An oil-filled door closer needs a housing, 200,000 a year, that four 5 mm countersunk screws at 164 x 19 mm hold to a door, and that stands 70 bar. Measured from the door's face and the middle, an unsealed 32.97 mm piston slides along an axis 39.8 mm high, its head moving 35 mm to the right from 61 mm left, between M35 x 1.5 plugs with 37.4 x 1.2 mm flanges and outer faces 73 mm out; a 12 mm pinion shaft, with teeth 19.5 mm across and 20 wide, crosses 17.4 mm high, in a 16 x 10 mm needle bearing in front and an M22 x 1 plug behind, seated 22 mm back. Two M7 x 0.75 needles enter from the left, 16 mm high and 7.5 mm either side, and the piston's land, 6 to 17.5 mm behind its head, must switch the oil between them 10 mm before rest.

At this volume a die casting in aluminium A380 pays, then drilled, bored and tapped. The back is cored with 2 degrees of draft, leaving about 3.6 mm round the bore. The cylinder's thinnest pressurised wall, 2.3 mm beside a plug's seal, sees 7 MPa × 17.7 / 2.3 = 54 MPa.

The piston has no seal, so the 33 mm cylinder is fine-bored to H6. The land's position fixes the ports: the sweep inlet lies 45 mm left of the middle and the latch outlet 33.5 mm, so the land covers one as it uncovers the other. A third port, at 52.5 mm, feeds the latch needle.

The galleries are 4.9 mm in diameter. The longer one is 66 mm deep, under 14 diameters, which a stock drill reaches. Plug and bearing seats have 30-degree lead-ins, so that O-rings aren't cut. The needle and port mouths are staked in assembly, with a 0.5 mm lip that keeps needles and sealing balls in.

The part in CadQuery (millimetres):

```python
"""Body. As staked: a ring punch sinks a groove round each small mouth, and drives a lip into it."""

import cadquery as cq
from math import cos, radians, sin, tan

OVERALL, BODY_L, BODY_W, BODY_H, BEVEL = 180, 148, 41.6, 60, 12
DRAFT, CORE_DRAFT, EDGE_R = 0.8, 2, 0.8
FOOT_H, FOOT_TIP, FOOT_ROOT = 8, 28, 77
FIX_X, FIX_Y, FIX_D, FIX_SINK_D, FIX_SINK = 164, 19, 5.5, 9.7, 2
BOSS_D, BOSS_Y = 31, 25.5
PANEL_X, PANEL_L, PANEL_W, PANEL_DEEP = 49, 38, 10, 0.5  # the name panel, left blank
WALL, PORT_BOSS_D = 3.6, 7  # cored back
CROSS_RIB = [(28, BODY_W / 2), (28, -12), (22, -16), (22, -BODY_W / 2)]  # width, and the y where it has it
VALVE_RIBS = [(11.6, -BODY_L / 2), (10, -62.5), (7.9, -41), (7.9, -29)]  # width, and the x where it starts; each rib ends with its gallery
BORE_D, BORE_Z = 33, 39.8
PLUG_X, PLUG_L, PLUG_FLANGE_D, PLUG_FLANGE, PLUG_LAND = 73, 12, 37.4, 1.2, 1.2
PLUG_THREAD = 35
PLUG_PITCH = 1.5
PLUG_THREAD_END = 10
CORD_ROOM = 1.2
GROOVE_W = 2.3
PLUG_GROOVE_D, PLUG_GROOVE = 33, PLUG_FLANGE + PLUG_LAND
PLUG_SEAL_D = PLUG_GROOVE_D + 2 * CORD_ROOM
LEAD_IN, CUP_LEAD_IN, LEAD_ANGLE = 0.5, 0.3, 30  # a seat's mouth is wider than the O-ring or bearing cup that enters it
TAP_LEAD = 3  # pitches that a blind thread is tapped beyond its screw
MODULE = 1.25
TEETH = 13
SHIFT = 0.3
PITCH_R = MODULE * TEETH / 2
RACK_LINE = 13.9
SHAFT_Z = BORE_Z - RACK_LINE - PITCH_R - SHIFT * MODULE
SEAT_D = 15.97
THRUST_Y = 11.15
SEAT_Y = 21.3
THRUST_D = 18
THRUST_SUNK = 0.6
SEAL_D = 15.3
SEAL_Y = 23.9
EXIT_D = 12.2
GLAND_THREAD, GLAND_PITCH, GLAND_FACE, GLAND_GROOVE_D = 22, 1, 22, 20.2  # bearing plug
GLAND_REGISTER = 2.4
GLAND_SEAL_D, GLAND_GROOVE_Y, GLAND_THREAD_Y = GLAND_GROOVE_D + 2 * CORD_ROOM, GLAND_FACE - GLAND_REGISTER, THRUST_Y + GLAND_PITCH
GLAND_NECK_D, GLAND_NECK = 30.2, 2  # neck round the front boss, where a plastic cap can snap on over the shaft's end if the arm is fitted behind
REST_X = PLUG_L - PLUG_X
LAND_FROM = 6
LAND_TO = 17.5
SCALLOP_TO = 9.5
VALVE_Y, VALVE_Z, VALVE_D, VALVE_THREAD, VALVE_PITCH = 7.5, 16, 8, 7, 0.75
VALVE_BORE_X, VALVE_SEAT_X, VALVE_SEAT_D, VALVE_SEAT_L, GALLERY_D = -65.2, -42, 5, 5, 4.9  # a stock drill of this size reaches the pinion's chamber from the end face
PORT_D = 2
STOPPER_HOLE_D = 3.9
STOPPER_DEEP = 6
STAKE_X, STAKE_LIP, STAKE_T = -73.7, 0.5, 0.7  # the mouths are staked over needles and gallery balls, so that none can come out
CHANGEOVER = 10
SWEEP_IN, LATCH_IN, LATCH_OUT = REST_X + LAND_FROM + CHANGEOVER, REST_X + SCALLOP_TO - PORT_D / 2, REST_X + LAND_TO + CHANGEOVER
PORTS = [(SWEEP_IN, VALVE_Y), (LATCH_IN, -VALVE_Y), (LATCH_OUT, -VALVE_Y)]
GALLERIES = [(-PITCH_R, VALVE_Y), (LATCH_OUT + 1, -VALVE_Y)]  # where each ends: sweep in the pinion's chamber, latch at its outlet
NEEDLE_THREAD_END = 14
NEEDLE_TRAVEL = 2.6
SHUT_X = STAKE_X + STAKE_T + NEEDLE_TRAVEL
VALVE_THREAD_X = SHUT_X + NEEDLE_THREAD_END + TAP_LEAD * VALVE_PITCH
POINT = 0.3  # length of a twist drill's point, in diameters


def turned(plane, *points):
    """A round piece along the plane's normal, from half its section, as (radius, height)."""
    piece = cq.Workplane("XZ").polyline(points).close().revolve()
    return cq.Workplane(obj=piece.val().moved(cq.Location(plane)))


def drill(body, plane, *steps):
    """Cuts drilled holes along the plane's normal, each with its point; each step is (diameter, depth)."""
    for d, depth in steps:
        body = body.cut(turned(plane, (0, 0), (d / 2, 0), (d / 2, depth), (0, depth + POINT * d)))
    return body


def bore(body, plane, *steps):
    """Cuts a stepped hole along the plane's normal; each step is (diameter, from, to)."""
    for d, start, end in steps:
        body = body.cut(cq.Workplane(plane).workplane(offset=start).circle(d / 2).extrude(end - start))
    return body


def lead_in(body, plane, d, size=LEAD_IN, angle=LEAD_ANGLE):
    """Cuts a cone in the mouth of a hole that runs along the plane's normal."""
    depth = size / tan(radians(angle))
    return body.cut(turned(plane, (0, 0), (d / 2 + size, 0), (d / 2, depth), (0, depth)))


def across(y, z=0):
    """The plane of a cross section at y, centred at height z."""
    return cq.Plane((0, y, z), (1, 0, 0), (0, -1, 0))


def rib(width):
    """The section of a drafted rib that hangs down round a hole at the origin."""
    r, draft = width / 2, radians(CORE_DRAFT)
    x, y = r * cos(draft), -r * sin(draft)
    top_x, top_y = x + SHAFT_Z * sin(draft), y + SHAFT_Z * cos(draft)
    return (
        cq.Sketch()
        .segment((-top_x, top_y), (-x, y))
        .arc((-x, y), (0, -r), (x, y))
        .segment((x, y), (top_x, top_y))
        .close()
        .assemble()
    )


def trapezoid(width, base, top):
    """The section of a drafted room, with its full width at the base."""
    half, lean = width / 2, (top - base) * tan(radians(CORE_DRAFT))
    return cq.Sketch().polygon([(-half, base), (half, base), (half - lean, top), (lean - half, top), (-half, base)])


def make_back_core():
    """The room in the body's back, which leaves an even wall round the bores and oil ways."""
    core = cq.Workplane()
    lean = tan(radians(CORE_DRAFT))
    for width, start in [*VALVE_RIBS, (0, 0)]:
        room = (
            trapezoid(BODY_W - 2 * WALL + 1, -2, BORE_Z - 8)
            .push([(0, BORE_Z)])
            .circle(BORE_D / 2 + WALL, mode="s")
            .reset()
        )
        if width:
            room = room.push([(y, VALVE_Z) for end, y in GALLERIES if end > start]).face(rib(width), mode="s").reset()
        room = room.vertices(cq.selectors.BoxSelector((-BODY_W, VALVE_Z, -1), (BODY_W, BORE_Z, 1))).fillet(EDGE_R)
        # the ribs' steps are drafted like their sides
        step = (
            cq.Workplane("XZ")
            .polyline([(start - (VALVE_Z + 5) * lean, -5), (BODY_L, -5), (BODY_L, BORE_Z), (start + (BORE_Z - VALVE_Z) * lean, BORE_Z)])
            .close()
            .extrude(BODY_W, both=True)
        )
        core = core.union(cq.Workplane("YZ").placeSketch(room).extrude(BODY_L / 2, both=True).intersect(step))
    core = core.intersect(cq.Workplane("XZ").placeSketch(trapezoid(BODY_L - 2 * WALL, 0, BORE_Z)).extrude(BODY_W, both=True))
    cross_rib = (
        cq.Workplane("XZ", origin=(0, 0, SHAFT_Z))
        .placeSketch(*[rib(width).moved(cq.Location((0, 0, -y))) for width, y in CROSS_RIB])
        .loft(ruled=True)
    )
    port_bosses = cq.Workplane().pushPoints(PORTS).circle(PORT_BOSS_D / 2).extrude(BORE_Z - BEVEL, taper=-CORE_DRAFT)
    return core.cut(cross_rib).cut(port_bosses)


def make_casting(stock=0):
    """The body with its cored back, before it is bored; stock is left on the rear boss for facing."""
    casting = cq.Workplane().rect(BODY_L, BODY_W).extrude(BODY_H, taper=DRAFT).edges(">Z").edges("|X").chamfer(BEVEL)
    foot = (
        cq.Workplane()
        .polyline([
            (FOOT_ROOT, -BODY_W / 2), (OVERALL / 2, -FOOT_TIP / 2), (OVERALL / 2, FOOT_TIP / 2), (FOOT_ROOT, BODY_W / 2),
            (-FOOT_ROOT, BODY_W / 2), (-OVERALL / 2, FOOT_TIP / 2), (-OVERALL / 2, -FOOT_TIP / 2), (-FOOT_ROOT, -BODY_W / 2),
        ])
        .close()
        .extrude(FOOT_H, taper=DRAFT)
    )
    casting = casting.union(foot)
    casting = casting.edges().filter(lambda e: e.Center().z > 1).fillet(EDGE_R)
    bevel = casting.faces("%PLANE").filter(lambda f: f.normalAt().y < -0.5 and f.normalAt().z > 0.5).val()
    panel = (
        cq.Workplane(cq.Plane(bevel.Center(), (1, 0, 0), bevel.normalAt() * -1))
        .center(PANEL_X, 0)
        .placeSketch(cq.Sketch().rect(PANEL_L, PANEL_W).vertices().fillet(1.5))
        .extrude(PANEL_DEEP, taper=50)
    )
    casting = casting.cut(panel)
    for way, face in ((-1, BOSS_Y), (1, GLAND_FACE + stock)):
        boss = (
            cq.Workplane(cq.Plane((0, way * (BODY_W / 2 - 1), SHAFT_Z), (1, 0, 0), (0, way, 0)))
            .circle(BOSS_D / 2 + 0.2)
            .extrude(face - BODY_W / 2 + 1, taper=3)
        )
        casting = casting.union(boss)
    casting = casting.faces("<Y").edges().fillet(EDGE_R)
    cone = FOOT_H - FIX_SINK - (FIX_SINK_D - FIX_D) / 2 + 0.4
    screw_seat = turned(
        cq.Plane.XY(),
        (0, 0), (FIX_D / 2, 0), (FIX_D / 2 + 0.2, cone), (FIX_SINK_D / 2 - 0.2, FOOT_H - FIX_SINK), (FIX_SINK_D / 2, FOOT_H), (0, FOOT_H),
    ).val()
    casting = casting.cut(cq.Workplane().rarray(FIX_X, FIX_Y, 2, 2).eachpoint(lambda loc: screw_seat.moved(loc)))
    return casting.cut(make_back_core())


PLUG_TAPPED_X = PLUG_X - PLUG_THREAD_END - TAP_LEAD * PLUG_PITCH
CYLINDER_MOUTH = [(PLUG_FLANGE_D + 0.2, PLUG_X - PLUG_FLANGE), (PLUG_SEAL_D, PLUG_X - PLUG_GROOVE - GROOVE_W - 0.3),
                  (PLUG_THREAD, PLUG_TAPPED_X), (PLUG_THREAD - PLUG_PITCH, PLUG_TAPPED_X - 2.5)]
CROSS_BORE = [(GLAND_SEAL_D, GLAND_GROOVE_Y - GROOVE_W - 0.2), (GLAND_THREAD, GLAND_THREAD_Y - TAP_LEAD * GLAND_PITCH), (GLAND_THREAD - GLAND_PITCH, THRUST_SUNK - THRUST_Y),
              (THRUST_D + 0.3, -THRUST_Y), (SEAT_D, -SEAT_Y), (SEAL_D, -SEAL_Y), (EXIT_D, -BOSS_Y)]
VALVE_CORE_D, VALVE_TAPPED, VALVE_SINK = VALVE_THREAD - VALVE_PITCH, BODY_L / 2 + VALVE_THREAD_X, 0.7
VALVE_HOLE = [(VALVE_D, BODY_L / 2 + VALVE_BORE_X), (VALVE_CORE_D, BODY_L / 2 + VALVE_SEAT_X - POINT * (VALVE_CORE_D - VALVE_SEAT_D))]
PORT_HOLE = [(STOPPER_HOLE_D, STOPPER_DEEP), (PORT_D, BORE_Z - BEVEL)]


def make_bored_body():
    body = make_casting()
    for way in (-1, 1):
        cylinder = cq.Plane((0, 0, BORE_Z), (0, 1, 0), (way, 0, 0))
        body = bore(body, cylinder, (BORE_D, 0, BODY_L / 2), *[(d, x, BODY_L / 2) for d, x in CYLINDER_MOUTH])
        body = lead_in(body, cq.Plane((way * (PLUG_X - PLUG_FLANGE), 0, BORE_Z), (0, 1, 0), (-way, 0, 0)), PLUG_SEAL_D)
    body = bore(body, cq.Plane((0, 0, SHAFT_Z), (1, 0, 0), (0, 1, 0)), *[(d, y, BOSS_Y) for d, y in CROSS_BORE])
    body = lead_in(body, across(GLAND_FACE, SHAFT_Z), GLAND_SEAL_D)
    body = lead_in(body, across(-THRUST_Y, SHAFT_Z), SEAT_D, CUP_LEAD_IN)
    neck = cq.Workplane(across(-GLAND_FACE, SHAFT_Z)).circle(BOSS_D / 2 + 1).circle(GLAND_NECK_D / 2).extrude(GLAND_NECK)
    body = body.cut(neck)
    for x, y in GALLERIES:
        valve = cq.Plane((-BODY_L / 2, y, VALVE_Z), (0, 1, 0), (1, 0, 0))
        body = drill(body, valve, *VALVE_HOLE, (GALLERY_D, BODY_L / 2 + x))
        body = bore(body, valve, (VALVE_THREAD, 0, VALVE_TAPPED), (VALVE_SEAT_D, 0, BODY_L / 2 + VALVE_SEAT_X + VALVE_SEAT_L))
        body = lead_in(body, valve, VALVE_D, VALVE_SINK, 45)
    for x, y in PORTS:
        body = drill(body, cq.Plane((x, y, 0), (1, 0, 0), (0, 0, 1)), *PORT_HOLE)
    return body


mouths = [*[(cq.Plane((STAKE_X, y, VALVE_Z), (0, 1, 0), (1, 0, 0)), VALVE_D / 2) for _, y in GALLERIES],
          *[(cq.Plane((x, y, 0), (1, 0, 0), (0, 0, 1)), STOPPER_HOLE_D / 2) for x, y in PORTS]]
body = make_bored_body()
for plane, r in mouths:
    body = body.union(turned(plane, (r - STAKE_LIP, 0), (r + 2 * STAKE_LIP, 0), (r + 2 * STAKE_LIP, STAKE_T), (r - STAKE_LIP, STAKE_T)))
    body = body.cut(turned(plane, (r - 0.2, -0.2), (r + 1.4, -0.2), (r + 0.6, STAKE_T - 0.1)))

result = body
```
